This is the visible lower body of a table-top paper figure. It hides the motor that turns the upper body. Datum: table level, at the middle of the plan.

- Matches a torso 44 mm square. The turning hips have their underside at 45 mm.
- An inner mount enters from below: two upright plates, 43.1 mm apart over their outsides, 42.4 mm from front to back and 43.15 mm high. The part's top must stop them.
- A servo, 32.3 × 12.2 mm over its ears and long from front to back, goes in from above. It enters 5.5 mm to the figure's right of the middle, then slides to the middle.
- A 20 mm disc turns at 43.5 to 45 mm, centred 5.3 mm behind the middle.
- The servo's flat lead, 3.6 × 1.2 mm, leaves at the back at 18.1 mm. Its plug is 7.8 × 2.5 mm.
- Twist from mount to foot: up to 0.15 N m.
- Dry rooms; 40 a year.

The box has to look like folded paper and resist a twist. 0.3 mm card does both: as a closed 44 mm tube, its walls see about 150 / (2 × 43.7² × 0.3) = 0.13 MPa.

One cross-shaped blank is laser cut, scored and folded. The side walls carry 5 mm tabs that glue behind front and back and close the corners. The bottom stays open for the mount, which has 0.15 mm of play on each side.

The box is 43.5 mm high, which leaves 1.5 mm under the hips. Its top has one opening made of two shapes: a 34 × 19.2 mm rectangle set to the right, for the servo's way in and its slide, and a 24 mm circle that clears the disc by 2 mm.

At the back, a 10 × 5 mm slot passes the plug. A 1.5 mm slit beside it then keeps the lead central.

The part in build123d (millimetres):

```python
"""Leg box. Open underneath, where the deck goes in; the waist servo goes in through its top. The origin is the middle of that, Z is down."""

from build123d import *

CARD = 0.3  # shells, about 230 g/m2
GLUE = 0.05  # glue line where a tab or wrap is pressed down
FOLD = 2 * CARD  # outside radius of a fold in card
LAP = CARD + GLUE  # a tab lies this far under the face that it holds
TAB = 5  # glue tabs
TAB_RELIEF = 0.4  # from a fold to the tab beside it
SERVO_LENGTH, SERVO_WIDTH = 22.8, 12.2
SERVO_UP, SERVO_DOWN = 6.8, 15.9  # case above and below the ears' underside
SERVO_NOSE = 6.1  # output's axis to the lead's end of the case
SERVO_OFFSET = SERVO_LENGTH / 2 - SERVO_NOSE  # output's axis to the middle of the case
COLLAR_HEIGHT = 4
COLLAR_TOP = SERVO_UP + COLLAR_HEIGHT
SPLINE_HEIGHT = 3
SPLINE_TOP = COLLAR_TOP + SPLINE_HEIGHT
HUB_WEB = 1.2
HORN_TOP = SPLINE_TOP + HUB_WEB
DISC_D = 20  # the round horn, at the waist
LEAD_DROP = SERVO_DOWN - 4  # ears' underside to the lead
WINDOW_WIDTH = SERVO_WIDTH + 0.5
ENTRY_SHIFT = 5.5
ENTRY_LENGTH = 34  # opening in a shell that passes the servo, ears and all
LEAD_SLOT, LEAD_SLIT = (10, 5), (5, 1.5)  # a slot that passes the plug, and a slit beside it that passes only the lead
BODY = 44  # legs and torso are square in plan
LEG_HEIGHT = 43.5
WAIST_GAP = 1.5
HIP_Z = LEG_HEIGHT + WAIST_GAP
AXIS_Y = SERVO_OFFSET
DECK_Z = HIP_Z - HORN_TOP  # its top, where the waist servo's ears lie
DISC_ROOM = DISC_D + 4


def edge(place, turn, distance):
    """The edge of a panel that lies `distance` from its middle; turn 0 is its +Y edge."""
    return place * Rot(0, 0, turn) * Pos(0, distance)


def panel(root, width, length, thick=CARD, taper=0):
    """A flat panel that starts at `root`; `taper` cuts back a glue tab's ends. Gives its middle."""
    with BuildSketch(Plane(root)) as outline:
        Polygon((-width / 2, 0), (width / 2, 0), (width / 2 - taper, length), (taper - width / 2, length), align=None)
    extrude(outline.sketch, amount=thick)
    return root * Pos(0, length / 2)


def crease(root, width, angle=90, thick=CARD, radius=None):
    """A fold toward the inside, of one thickness' radius unless another is given. Gives the edge where it ends."""
    outside = (radius or thick) + thick
    centre = root * Pos(0, 0, outside)
    with BuildSketch(Plane(root * Rot(90, 0, 0))) as section:
        Rectangle(width, thick, align=(Align.CENTER, Align.MIN))
    revolve(section.sketch, Axis(centre.position, Plane(root).x_dir), angle)
    return centre * Rot(angle, 0, 0) * Pos(0, 0, -outside)


def flange(root, width, length, thick=CARD, taper=0):
    """A square fold and the panel after it. Gives the panel's middle."""
    return panel(crease(root, width, thick=thick), width, length, thick, taper)


def glue_tab(root, width, length=TAB):
    return flange(root, width, length, taper=length)


def floor(width, depth, thick=CARD):
    """The first panel of a piece, about the origin."""
    return panel(Pos(0, -depth / 2), width, depth, thick)


def side_wall(base, turn, size, length):
    """A wall of a square box, with a glue tab at each end for the walls beside it."""
    width = size - 2 * FOLD - 2 * LAP
    wall = flange(edge(base, turn, size / 2 - FOLD), width, length)
    for end in (90, -90):
        glue_tab(edge(wall * Pos(0, TAB_RELIEF / 2), end, width / 2), length - TAB_RELIEF)
    return wall


def tray(size, height):
    """An open square box. Gives the middle of its +Y wall."""
    flat = size - 2 * FOLD
    base = floor(flat, flat)
    for turn in (90, -90):
        side_wall(base, turn, size, height - FOLD)
    flange(edge(base, 180, flat / 2), flat, height - FOLD)
    return flange(edge(base, 0, flat / 2), flat, height - FOLD)


def lead_keyhole():
    """The plug goes through the slot; then the flat lead is drawn along +X into the slit at the origin."""
    with BuildSketch() as keyhole:
        with Locations((-(LEAD_SLIT[0] + LEAD_SLOT[0]) / 2, 0)):
            SlotOverall(*LEAD_SLOT)
        with Locations((-LEAD_SLIT[0] / 2, 0)):
            SlotOverall(2 * LEAD_SLIT[0], LEAD_SLIT[1])
    return keyhole.sketch


with BuildPart() as box:
    tray(BODY, LEG_HEIGHT)
    with BuildSketch():
        with Locations((ENTRY_SHIFT / 2, 0)):
            RectangleRounded(WINDOW_WIDTH + ENTRY_SHIFT + 1, ENTRY_LENGTH, 1)
        with Locations((0, AXIS_Y)):
            Circle(DISC_ROOM / 2)
    extrude(amount=CARD, mode=Mode.SUBTRACT)
    with BuildSketch(Plane.XZ.offset(-BODY / 2)):  # for the waist servo's lead
        with Locations((0, LEG_HEIGHT - DECK_Z + LEAD_DROP)):
            add(lead_keyhole())
    extrude(amount=CARD, mode=Mode.SUBTRACT)

result = box.part
```
